Four drive batteries lie in a sheet-steel tunnel inside a mower's rear box. A removable bar across the open end keeps them in, and this part anchors one end of the bar to the tunnel.

- The tunnel's side wall is 2 mm mild steel. The anchor sits outside it, level with the open end.
- The bar is 4 mm thick, has 8 mm holes and is held by M6 x 12 flange bolts. The bolt's axis is 12 mm outside the wall and parallel to it.
- The bar bears against the batteries and the anchor in one plane.
- Load: 24.8 kg of batteries on a 30 degree climb, doubled for jolts, gives 243 N, half of it on each anchor, along the bolt.
- A dealer undoes the bolt from the open end, with no room for a spanner behind.
- Stay within 35 mm of the wall.
- 600 a year.

The bolt must go in from one side only, so the anchor has to carry the thread itself. The 2 mm wall is too thin for M6 and lies the wrong way. I weld on a small laser-cut plate of 6 mm S235 and tap it M6: the thread is then as long as the bolt is thick, and the 12 mm bolt still reaches right through after the 4 mm bar.

The plate is 24 mm wide with its hole in the middle, which puts the bolt 12 mm from the wall. It is also symmetrical, so one piece serves both sides. The welded edge is 30 mm long. There the load bends it with 122 N x 12 mm, which over 30 x 6² / 6 = 180 mm³ is 8 MPa. The thickness is set by the thread, not by strength. The thread is masked when the tunnel is powder coated.

The model, in build123d:

```python
"""Battery lug."""

from build123d import *

SHEET = 2
LUG = 6
CELL_L = 181
PAD_GAP = 4
TUNNEL_HALF = CELL_L + PAD_GAP + SHEET
BAR_BOLT_X = TUNNEL_HALF + 12


def plate(shape, t, *holes):
    """Flat plate about its middle plane, with holes (diameter, places)."""
    with BuildPart() as part:
        with BuildSketch():
            add(shape)
            for d, places in holes:
                with Locations(*places):
                    Circle(d / 2, mode=Mode.SUBTRACT)
        extrude(amount=t / 2, both=True)
    return part.part


result = plate(Rectangle(2 * (BAR_BOLT_X - TUNNEL_HALF), 30), LUG, (6, [(0, 0)]))
```
